On top of a 3D printer a post guides 1.75 mm filament from a spool standing beside it. Datum: the post's swivel axis, at its underside; x toward the wheel's side, z up.

- It stands on a rubber ring 24 in diameter. A shoulder screw comes from below, its M5 thread reaching 8 up into the post. The post turns with the screw.
- The filament runs over a wheel 32 in diameter and 6 wide, with its groove 2 deep. The wheel's centre is at x = 9, z = 70, and its axle is horizontal, square to x.
- The wheel has an 8 × 16 × 5 ball bearing, flush with one face, on a steel dowel 8 × 14.
- A snagged filament pulls the wheel down with 12 N.
- The filament must not leave the groove when it goes slack, and must come off the wheel freely on both sides.
- Height up to 110. 400 a year.

The snag load mostly presses the post down, only 9 mm off its axis: 12 N × 9 mm = 0.11 N m at the foot. Layers lying flat carry that, so it can be printed standing on its foot, in PETG. It tapers from a 26 mm foot to a slim top at 98 mm.

The wheel runs in a slot 7.4 mm wide and stands out of the post on both sides. On the right the filament hangs free; on the left the slot's floor slopes down, so that it can leave at an angle toward the spool. The slot's roof is pointed, which prints without support, and it comes within about 1.2 mm of the wheel's rim. A 1.75 mm filament can't climb out there. A 4.5 mm eye runs along the roof.

The dowel goes in from the rear into a bore reamed through the rear cheek and blind into the front one. A small boss in the slot backs the bearing's inner ring while the dowel is pressed in, and keeps the wheel off the cheek.

In the foot, a seat 9.5 mm deep takes an M5 threaded insert for the swivel screw.

CAD program (CadQuery, mm):

```python
"""Upright."""

from math import radians, tan
import cadquery as cq

INSERT_L = {3: 5, 4: 6, 5: 8}
TIGHT = 0.02  # of the dowel's push fit in its reamed bore; the bearing, pressed onto the dowel between the cheeks, keeps it in
GUIDE_D = 32
GUIDE_W = 6
BEARING_688 = (8, 16, 5)
UPRIGHT_WHEEL = (9, 70)
UPRIGHT_SLOT = 7.4
GUIDE_AXLE_L = 14
GUIDE_AXLE_END = -5.5


def turned(plane, origin, profile):
    """A half section (radius, height) revolved about the workplane's y axis."""
    return cq.Workplane(plane, origin=origin).polyline(profile).close().revolve(360, (0, 0), (0, 1))


def sockets(size=3, lead=0.3):
    """Seats for heat-set inserts, with a lead-in chamfer, sunk upward from the origin."""
    r, depth = (size + 1) / 2, INSERT_L[size] + 1.5
    return turned("XZ", (0, 0, 0), [(0, 0), (r + lead, 0), (r, lead), (r, depth), (0, depth)])


def lofted(rows):
    """A ruled loft through rows (height, corners)."""
    wires = [cq.Wire.makePolygon([cq.Vector(u, v, at) for u, v in corners], close=True) for at, corners in rows]
    return cq.Workplane(obj=cq.Solid.makeLoft(wires, True))


def make_upright():
    """Swivels toward a spool beside the printer, and stays where it is set. The bare filament runs over its wheel, and the eye above keeps it in the groove."""
    row = lambda left, right, deep, c: [(right, c - deep), (right, deep - c), (right - c, deep), (left + c, deep), (left, deep - c), (left, c - deep), (left + c, -deep), (right - c, -deep)]
    (x, z), slot = UPRIGHT_WHEEL, (-UPRIGHT_SLOT / 2, UPRIGHT_SLOT / 2)
    roof = z + GUIDE_D / 2 + 0.5
    floor = z - GUIDE_D / 2 - 2

    arm = lofted([(0, row(-13, 13, 13, 7)), (20, row(-13.5, 14, 13, 7)), (46, row(-7.5, 16.5, 10, 3)), (78, row(-1.5, 20, 9, 3)), (92, row(2, 21.5, 8, 3)), (98, row(8, 21, 6, 2.5))])
    arm = arm.cut(
        cq.Workplane("XZ")
        .polyline([(-20, 42), (x, floor), (25, floor), (25, roof), (-20, roof)])
        .close()
        .extrude(UPRIGHT_SLOT / 2, both=True)
    )
    arm = arm.cut(
        cq.Workplane("YZ", origin=(-20, 0, 0))
        .polyline([(slot[1], roof), (0, roof + slot[1] + 1), (slot[0], roof)])
        .close()
        .extrude(45)
    )
    arm = arm.cut(cq.Workplane("YZ", origin=(-20, 0, roof + 3)).circle(4.5 / 2).extrude(45))

    # backs the bearing's inner ring as the axle is pressed in
    arm = arm.union(
        cq.Workplane("XZ", origin=(x, slot[0], z))
        .circle((BEARING_688[0] + 2.5) / 2)
        .extrude(-(-GUIDE_W / 2 - slot[0]))
    )

    # drilled and reamed
    bore = (BEARING_688[0] - TIGHT) / 2
    arm = arm.cut(turned("XY", (x, GUIDE_AXLE_END, z), [(0, -bore * tan(radians(31))), (bore, 0), (bore, GUIDE_AXLE_L + 4), (0, GUIDE_AXLE_L + 4)]))

    return arm.cut(sockets(5))


result = make_upright()
```
